A small drone holds its height with a pressure sensor on its main board. Gusts from the rotors and sunlight through the vents both upset the reading. Please design something that shields the sensor from both and still lets slow pressure changes through to the port in its top.

The sensor stands 1 mm above the board; allow 3 mm square for it. From its centre, the board's edge is 5.5 mm away on one side and the power switch's pads are 6.5 mm away on the other. There is more than 15 mm of free height. Nothing presses on it from above. The drone shakes, and works in dry air from 0 to 40 °C. We need 100,000 a year, placed by hand.

Open-cell foam does both jobs: air seeps through it slowly, so gusts are smoothed out, and black foam stops the light.

I make it a plain pad, 6 x 6 mm with 1 mm corners. That leaves a 1.5 mm rim round the sensor to glue to the board, and 2.5 mm to the board's edge. Glue goes on the rim only, because over the port it would seal the cells.

The pad is 4 mm thick. The sensor presses 1 mm into its underside, so it needs no pocket and 3 mm of foam remain over the port. Being the same on both faces, it can't be placed upside down.

Such a shape is cut from strip with a steel-rule die in one stroke, which is the cheapest way to make it.

The model, in build123d:

```python
"""Barometer foam. Black open-cell foam that keeps light and draught off the barometer. Drawn free: the sensor presses into its underside"""

from build123d import *

FOAM_SIDE = 6
FOAM_R = 1
FOAM_T = 4


def rounded(width, length, r, at=(0, 0)):
    with BuildSketch() as sketch:
        with Locations(at):
            RectangleRounded(width, length, r) if r else Rectangle(width, length)
    return sketch.sketch


sketch = rounded(FOAM_SIDE, FOAM_SIDE, FOAM_R)
start = 0
end = FOAM_T
taper = 0
plane = Plane.XY

with BuildPart() as solid:
    with BuildSketch(plane.offset(start)):
        add(sketch)
    extrude(amount=end - start)
    if taper:
        way = plane.z_dir * (end - start)
        draft(solid.faces().filter_by(lambda face: abs(face.normal_at().dot(plane.z_dir)) < 0.1), Plane(plane.offset(start).origin, z_dir=way), taper)

result = solid.part
```
